- Carries the lift's gearmotor in a warehouse robot and lets its chain be tensioned.
- Datum: motor axis; y toward the chain's far end, z from the base plate's top.
- Gearbox: 60 across, stands on top with its face at z 32, shaft down; pilot 40 × 3, four M5 on a 52 circle.
- Support: three M6 screws into the base plate at (±48, −16) and (0, 39), through spacers 22 long.
- Adjustment: 3 mm each way along y.
- Frame walls at y −39 and y 55. The rear one has a clearance hole for an M5 screw at x 0, z 27.
- Two idler screws, heads 14 across, stand at (±50, 29) and reach z 23.4. Sprocket and chain stay below z 19.
- Chain pull up to about 600 N.
- Yearly need: 1,000.

The spacers end at 22 and the gearbox starts at 32, so the plate is 10 thick. That is also enough to tap an M5 hole into its rear edge at mid height. A screw through the rear wall draws the plate back there and tensions the chain; the three M6 screws then clamp it.

Their slots are 7.5 wide and allow 3 mm each way. Fully forward, the gearbox's edge at y 33 just meets the front screw's washer, which is 12 across, so no larger washer may go there. The pilot hole is 40.4, an easy fit, since the chain's tension sets the position anyway.

The outline narrows from 124 wide at the back to a nose round the front screw. Its slanted sides pass the idler screws' heads by nearly 5 mm even when the plate is fully forward, and the nose then still just clears the front wall.

S235 is laser cut, the precise holes and the thread are made in a jig, and the plate is tumbled and zinc plated.

The part in build123d (millimetres):

```python
"""Motor plate. Its underside is z = 0 here, which is z 22 in the brief. Slides on its slots; a screw through the frame's rear wall draws it back to tension the chain."""

import math
from build123d import *

CLEAR = {3: 3.4, 4: 4.5, 5: 5.5, 6: 6.6, 8: 9, 10: 11}
LIFT = dict(ring=60, gear=48, pilot=(40, 3), bolts=(26, 5), frame=60, stator=72, brake=32, encoder=16, shaft=14, output=(14, 5, 18), ratio=10)
MOTOR_PLATE_T = 10
MOTOR_PLATE_R = 32
TAKE_UP = 3
MOTOR_SLOTS = [(48, -16), (0, 39), (-48, -16)]


def polar(r, angle):
    return r * math.cos(math.radians(angle)), r * math.sin(math.radians(angle))


def across(y):
    """The upright plane at y, with x and z as its axes; it faces -y."""
    return Plane.XZ.offset(-y)


def both_halves(points):
    return [*points, *((-x, z) for x, z in reversed(points))]


def bolt_circle(motor):
    return [polar(motor["bolts"][0], 45 + 90 * k) for k in range(4)]


(x, y), (_, nose), _ = MOTOR_SLOTS
with BuildPart() as part:
    with BuildSketch() as outline:
        Polygon(*both_halves([(x + 14, -MOTOR_PLATE_R), (x + 14, y + 16), (MOTOR_PLATE_R, 26), (12, nose + 12)]), align=None)
        fillet(outline.vertices(), 8)
        Circle(LIFT["pilot"][0] / 2 + 0.2, mode=Mode.SUBTRACT)
        with Locations(*bolt_circle(LIFT)):
            Circle(CLEAR[5] / 2, mode=Mode.SUBTRACT)
        with Locations(*MOTOR_SLOTS):
            SlotCenterToCenter(2 * TAKE_UP, 7.5, rotation=90, mode=Mode.SUBTRACT)
    extrude(amount=MOTOR_PLATE_T, dir=(0, 0, 1))
    with Locations(across(-MOTOR_PLATE_R).location * Pos(0, MOTOR_PLATE_T / 2)):
        Hole(2.5, 14)

result = part.part
```
